A pair of these holds the breakaway bolt through which a ship tows an underwater vehicle. Datum is the bolt's axis, across the vehicle. The bolt's shank is 9.96 mm and must fit closely in both. A 70 mm stainless 316 tube, the tow beam, runs parallel to it, 68.3 mm ahead and 143.2 mm below. The pair's inner faces stand 72 mm apart, with a 71 mm steel trunnion between them. The bolt parts at 16 kN, shared equally, so each takes 8 kN, in any direction from level ahead, over the top, to 28° above level astern. If a corner of the vehicle's nose is caught, the pull leans 16° sideways and the trunnion also pushes one inner face with 4.5 kN. Sea water. Two a year.

The bolt stands well above and behind the beam, so this is a short bracket in bending. I laser-cut it from 19.05 mm stainless 316 plate, which welds to the beam. A 22 mm radius surrounds the bolt, and the plate widens toward a foot that is notched for the 70 mm tube and wraps over its top.

The narrowest section, 32 mm wide, lies about 49 mm from the bolt. With 8 kN in the worst direction it bends to about 120 MPa, against a yield of 205 MPa. The bolt bears on the hole with 8,000 / (10 × 19.05) = 42 MPa.

The corner snag is the weak case: side push and pull together bring one edge to about 210 MPa. It may take a slight set, so the holes' line is checked before a new bolt goes in.

The 10 mm hole is drilled and reamed through both lugs after welding, because the weld would pull finished holes out of line.

CAD program (CadQuery, mm):

```python
"""Shear lug. The bolt is at the origin; the foot is notched for the tow beam. The pair is reamed in line after welding."""

import math
import cadquery as cq

T16 = 15.88
T19 = 19.05
TOW_BEAM_D = 70
TOP_Z = 1480
STATIONS = (1000, 1780, 2630, 3560)
PIVOT = cq.Vector(STATIONS[2], 0, 1620)
PIVOT_SLEEVE_D = 56
ARM_L = 780
ARM_DROOP = 3.5  # folded below level
KNUCKLE_RISE = 15
SHEAR_BOLT = 10
SHEAR_LUG_R = 22
SHEAR_KNEE = (-28, -42)
SHEAR_FOOT = (-26, 34)


def sin(angle):
    return math.sin(math.radians(angle))


def cos(angle):
    return math.cos(math.radians(angle))


def polar(r, angle):
    return (r * cos(angle), r * sin(angle))


ARM = cq.Location(PIVOT) * cq.Location((0, 0, 0), (0, 1, 0), -ARM_DROOP)
BAR_Z = PIVOT_SLEEVE_D / 2
KNUCKLE = ARM * cq.Location((-ARM_L, 0, BAR_Z + T16 / 2 + KNUCKLE_RISE))

knuckle_x, _, knuckle_z = KNUCKLE.toTuple()[0]
beam_x, beam_y = STATIONS[1] - knuckle_x, TOP_Z - knuckle_z

web = (
    cq.Workplane("XY")
    .polyline([
        (-SHEAR_LUG_R, 0),
        SHEAR_KNEE,
        (beam_x + SHEAR_FOOT[0], beam_y + TOW_BEAM_D / 2),
        (beam_x + SHEAR_FOOT[0], beam_y),
        (beam_x + SHEAR_FOOT[1], beam_y),
        polar(SHEAR_LUG_R, -15),
    ])
    .close()
    .extrude(T19)
)
tow_beam = cq.Workplane("XY").center(beam_x, beam_y).circle(TOW_BEAM_D / 2).extrude(T19)

lug = (
    cq.Workplane("XY")
    .circle(SHEAR_LUG_R)
    .extrude(T19)
    .union(web)
    .cut(tow_beam)
    .faces(">Z")
    .workplane(origin=(0, 0, 0))
    .hole(SHEAR_BOLT)
)

result = lug
```
